Please design the upper skin of an aircraft's tailplane. It gives the surface its shape and is backed by a rigid foam core and a wooden nose strip, to which it is bonded nearly all over; the largest gap lies above a servo's pocket of about 54 x 46 mm.

The tailplane between its end pieces is 766 mm wide, with the same symmetrical section throughout: 211 mm chord, 24.8 mm thick. The elevator's hinge line is 156 mm behind the leading edge, and its round nose needs 4.5 mm of room ahead of that line. The lower skin meets yours at the leading edge on the section's middle plane. Each end piece slides 8 mm inside the skins.

Air at 40 m/s sucks at the skin with about 1 kPa. The aircraft stands in the sun at 40 °C. Every gram here costs about 1.4 g of ballast in the nose. One per aircraft, 50 a year.

Since foam backs it nearly everywhere, the skin needs hardly any stiffness of its own: 1 kPa is only 0.001 MPa of pull on the glue. Mass decides instead. I make the wall 0.45 mm, which comes to about 56 g, and costs some 80 g of ballast.

ABS sheet is vacuum-formed over a single mould. The shape suits it, being only 12.3 mm deep, open below and of one section along the span. At 50 a year one simple mould is enough. The bond to the core also keeps so thin a sheet from rippling in the sun.

After forming, the skin is trimmed to 766 mm, and at the rear to a straight edge 4.5 mm ahead of the hinge. At the nose it ends 0.08 mm above the middle plane, which is half of the glue line to the lower skin. Grey paint finishes it.

The part in CadQuery (millimetres):

```python
"""Tailplane upper skin. x runs forward, with the leading edge at -659; y runs along the span from its middle, and z up from the section's middle plane."""

import math
import cadquery as cq

BOND = 0.08  # half the bond line between two skins
TAIL_SKIN = 0.45
EDGE = 1.3  # half the thickness of a trailing edge
TAIL_NOSE, TAIL_CHORD, TAIL_HALF, TAIL_SPAN = -659, 211, 12, 766  # skinned part
ELEVATOR_X = -815
SKIN_EDGE = 4.5


def cos(degrees):
    return math.cos(math.radians(degrees))


def foil_point(t, half, inset):
    """Height of an aerofoil's upper surface at the share t of its chord."""
    thick = 10 * half * (0.2969 * t ** 0.5 - 0.126 * t - 0.3516 * t ** 2 + 0.2843 * t ** 3 - 0.1036 * t ** 4)
    return thick + EDGE * t - inset * math.tanh(4 * t ** 0.5)


def foil_section(y, inset=0.0, skirt=0.0):
    """The upper half of the aerofoil with its skirt, at y along the span."""
    nose, tail = TAIL_NOSE - inset, TAIL_NOSE - TAIL_CHORD + inset
    shares = [1 - cos(4.5 * k) for k in range(21)]
    points = [(nose + (tail - nose) * t, foil_point(t, TAIL_HALF, inset)) for t in shares]
    aft = 0.25 * skirt
    section = (
        cq.Workplane("XZ", origin=(0, y, 0))
        .spline(points, parameters=list(range(21)))
        .lineTo(tail - aft, -skirt)
    )
    if skirt:
        section = section.lineTo(nose + aft, -skirt)
    return section.close().val()


def tailplane_body(y0, y1, inset=0.0, skirt=0.0):
    sections = [foil_section(y, inset, skirt) for y in (y0, y1)]
    return cq.Workplane(obj=cq.Solid.makeLoft(sections, True))


TAIL_END = TAIL_SPAN / 2

# the room ahead of the elevator and above the seam
room = (
    cq.Workplane("XY")
    .box(200, TAIL_SPAN + 20, 50, centered=(False, True, False))
    .translate((ELEVATOR_X + SKIN_EDGE, 0, BOND))
)

result = (
    tailplane_body(-TAIL_END, TAIL_END)
    .intersect(room)
    .cut(tailplane_body(-TAIL_END - 20, TAIL_END + 20, TAIL_SKIN, 3))
)
```
